- Inside a small tracked machine's road wheel, this part sits on the axle bolt and sets the distance between the two bearings.
- Bearings: 20 × 42 × 12 mm, sealed, with their outer faces 108 mm apart. The inner rings don't turn.
- Bolt: M16, tightened to 60 N m, about 19 kN. It clamps the stack between two steel flanks.
- Beyond each bearing a collar, 7.7 mm long with a bore of 19.96 mm, is pressed on to this part and passes the clamp load to the inner ring.
- Wheel load: 310 N in normal running, 1,230 N on a stone.
- 2,400 a year. Wet and muddy outside the seals.

If the bolt's 19 kN reached the balls it would ruin the bearings, so it must run from inner ring to inner ring through this sleeve. The middle is 25 mm in diameter and 84 mm long, and its two shoulders stop the rings. The shoulder face that a ring touches is about 151 mm², so it sees 19,000 / 151 = 126 MPa, about half the yield of S235. A dearer steel would gain nothing.

The seats are turned to 20.01 mm, a light press in the rings. They run on outwards to carry the collars. The whole sleeve is 122.8 mm long, 0.3 mm short of the collars' faces at each end, so the bolt clamps the collars and never the sleeve's own ends.

The 17 mm bore lets the M16 bolt through freely. Starting from thick tube saves drilling 2,400 long holes a year. Zinc plating keeps rust off. But 8 µm of it a side would bring a 20.01 mm seat to about 20.026 mm, too tight for a light press. So the seats go to the plater 0.2 mm oversize and are turned to 20.01 mm afterwards; the rings and collars cover the bare steel.

The part in FreeCAD (millimetres):

```python
"""Wheel sleeve."""

import FreeCAD as App
import Part
from FreeCAD import Vector

WHEEL_HUB_L = 108
BEARING = (20, 42, 12, 27)  # 6004-2RS C3: bore, outside, width, inner ring
SEAT_PRESS = 0.01
COLLAR_L = 7.7
SLEEVE_D = 25
SLEEVE_BORE = 17


def turn(profile):
    """Revolves (radius, z) about z."""
    points = [Vector(r, 0, z) for r, z in profile]
    face = Part.Face(Part.makePolygon(points + points[:1]))
    return face.revolve(Vector(0, 0, 0), Vector(0, 0, 1), 360)


def mirrored(half):
    """A profile of (radius, z) for z >= 0, and its image below."""
    return half + [(r, -z) for r, z in half[::-1]]


def sleeve_profile(d, bore, hub, collar, bearing, edge=0.3):
    """An axle sleeve whose shoulders space the inner rings; it is a little short, so that the bolt clamps through the collars."""
    seat, end, shoulder = (bearing[0] + SEAT_PRESS) / 2, hub / 2 + collar - 0.3, hub / 2 - bearing[2]
    return mirrored([(d / 2, shoulder), (seat, shoulder), (seat, end - edge), (seat - edge, end), (bore / 2, end)])


WHEEL_SLEEVE = sleeve_profile(SLEEVE_D, SLEEVE_BORE, WHEEL_HUB_L, COLLAR_L, BEARING)

result = turn(WHEEL_SLEEVE)
Part.show(result)
```
